We need a straight seat for a linear rail on a welded beam that no mill can take. The rail is 28 wide and 3,480 long, with 44 M8 screws at 80 pitch that pass through your part into threads in the beam.

Measure from the middle of the beam, on the rail's line. The rail's seat must be 16 above the beam, and the beam is 3,588 long. Its flat top ends 35 outboard of the line; inboard there is 40 free. At each end a buffer stop is held by two M8 screws, 15 either side of the line and 1,762 from the middle; they too go on into the beam.

The seat must be trued to 0.03 mm on the finished base. Casting resin then fills the gap beneath, which must be at least 3 deep to flow. A carriage block with 71 mm of steel length presses down with up to 3.5 kN. Forty a year.

The 16 mm of height has to be shared between steel and resin. I take 12 for the pad and leave 4 for the resin, which flows well and evens out a rough beam.

The pad is mild steel flat, sawn to the beam's full 3,588 so that the buffer stops stand on it too. It is drilled first and ground afterwards. At 60 wide it stays 5 inside the edge of the beam's flat top. The resin sees about 3,500 / (71 x 60) = 0.8 MPa under a block.

Truing needs push and pull. The rail's own screws pull through 9 mm holes. Sixteen M6 threads take jack screws that push, in pairs every 480 mm. They sit 22 from the centreline, so a key still reaches them beside the 14 mm half-width of the rail. Each pair falls midway between two rail screws, which lets the pad bend a little either way.

The part in CadQuery (millimetres):

```python
"""X rail pad. Its length runs along y; z = 0 is its underside, 4 above the beam."""

import cadquery as cq

SIDES = (-1, 1)


def row(count, pitch, middle=0):
    return [middle + (k - (count - 1) / 2) * pitch for k in range(count)]


def grid(first, second):
    return [(a, b) for a in first for b in second]


CLEAR = {8: 9}
GUIDE_30 = dict(pitch=80)
BED_LENGTH = 3588
BED_MID = BED_LENGTH / 2
PAD_W = 60
PAD_T = 12
X_JACKS = grid((-22, 22), row(8, 480))
STOP_BOLTS = grid((-15, 15), [32])
X_RAIL_HOLES = 44


def rail_holes(guide, count, middle=0):
    return row(count, guide["pitch"], middle)


X_PAD_BOLTS = {8: grid([0], rail_holes(GUIDE_30, X_RAIL_HOLES)) + [(x, s * (BED_MID - y)) for s in SIDES for x, y in STOP_BOLTS]}


def rail_pad(x, y, bolts, jacks, t):
    pad = cq.Workplane("XY").box(x, y, t, centered=(True, True, False)).faces(">Z").workplane(origin=(0, 0, t))
    for m, points in bolts.items():
        pad = pad.pushPoints(points).hole(CLEAR[m])
    return pad.pushPoints(jacks).hole(6)


result = rail_pad(PAD_W, BED_LENGTH, X_PAD_BOLTS, X_JACKS, PAD_T)
```
